Each side of the chassis needs a piece that anchors two wheel arms to a 3 mm sheet aluminium wall. Take the midpoint between the two cross tubes as datum. The tubes are 25 mm across, at 50.5 mm to either side, and pass through wall and part into the arms. Each arm slopes down and away at 30°. Four M8 screws hold it from inside, 19 mm along and 12 mm across the arm from the tube's axis, both ways. An 8 mm m6 dowel, 33 mm down the arm from the tube, must sit tight in this part. A kerb pushes a wheel up with 800 N, 165 mm horizontally from its tube. The wall ends 38 mm below the datum. Above, a flange turns outward at 44 mm, with a 4 mm bend inside. Road spray and salt. We need 100 a year.

The kerb sets the thickness. 800 N at 165 mm is 132 N m, and between tube and dowel, 33 mm apart, that becomes 4.0 kN. In the 3 mm wall alone the dowel would press with 166 MPa. In 8 mm of 6061-T6 it is 62 MPa.

The blank is laser-cut, 216 x 78 mm. One plate spans both arms, so their tubes and dowels keep their places to each other. The tube bores, 25.1 mm, and the dowel holes, 8 mm, are then machined, because a laser edge is too rough for a press fit. The screw holes stay at 9 mm clearance: they only clamp.

The top edge stops 40 mm above the datum, just where the flange's bend begins, so the plate lies flat. A 0.5 mm chamfer on the wall side of the tube bores leads the plate over the tubes. Flange sealant on both faces keeps salt water out of the joints.

CAD program (CadQuery, mm):

```python
"""Side plate."""

import math
import cadquery as cq

TYRE_D = 310
WHEELBASE = 430
AXLE_Z = TYRE_D / 2
ARM_L = 190
ARM_ANGLE = 30
ARM_BOLTS = [(u, v) for u in (-19, 19) for v in (-12, 12)]  # about the cross tube
ARM_DOWEL_AT = 33
ARM_DOWEL_D = 8
TUBE_D = 25
TUBE_PLAY = 0.1
PIVOT_Y = WHEELBASE / 2 - ARM_L * math.cos(math.radians(ARM_ANGLE))
PIVOT_Z = AXLE_Z + ARM_L * math.sin(math.radians(ARM_ANGLE))
PAN_Z = 212
SIDE_L, SIDE_H, SIDE_T = 216, 78, 8
CLEAR = {2.5: 2.7, 3: 3.4, 4: 4.5, 5: 5.5, 6: 6.6, 8: 9}


def sin(degrees):
    return math.sin(math.radians(degrees))


def cos(degrees):
    return math.cos(math.radians(degrees))


SIDE_DOWELS = [(way * (PIVOT_Y + ARM_DOWEL_AT * cos(ARM_ANGLE)), -ARM_DOWEL_AT * sin(ARM_ANGLE)) for way in (-1, 1)]
SIDE_BOLTS = [(way * (PIVOT_Y + u * cos(ARM_ANGLE) + v * sin(ARM_ANGLE)), v * cos(ARM_ANGLE) - u * sin(ARM_ANGLE)) for way in (-1, 1) for u, v in ARM_BOLTS]

plate = (
    cq.Workplane("XY", origin=(0, PAN_Z + SIDE_H / 2 - PIVOT_Z, 0))
    .rect(SIDE_L, SIDE_H)
    .extrude(SIDE_T)
    .edges("|Z")
    .fillet(5)
    .faces(">Z")
    .workplane(origin=(0, 0, 0))
    .pushPoints([(-PIVOT_Y, 0), (PIVOT_Y, 0)])
    .hole(TUBE_D + TUBE_PLAY)
    .pushPoints(SIDE_BOLTS)
    .hole(CLEAR[8])
    .pushPoints(SIDE_DOWELS)
    .hole(ARM_DOWEL_D)
    .faces("<Z")
    .edges(cq.selectors.RadiusNthSelector(-1))
    .chamfer(0.5)
)

result = plate
```
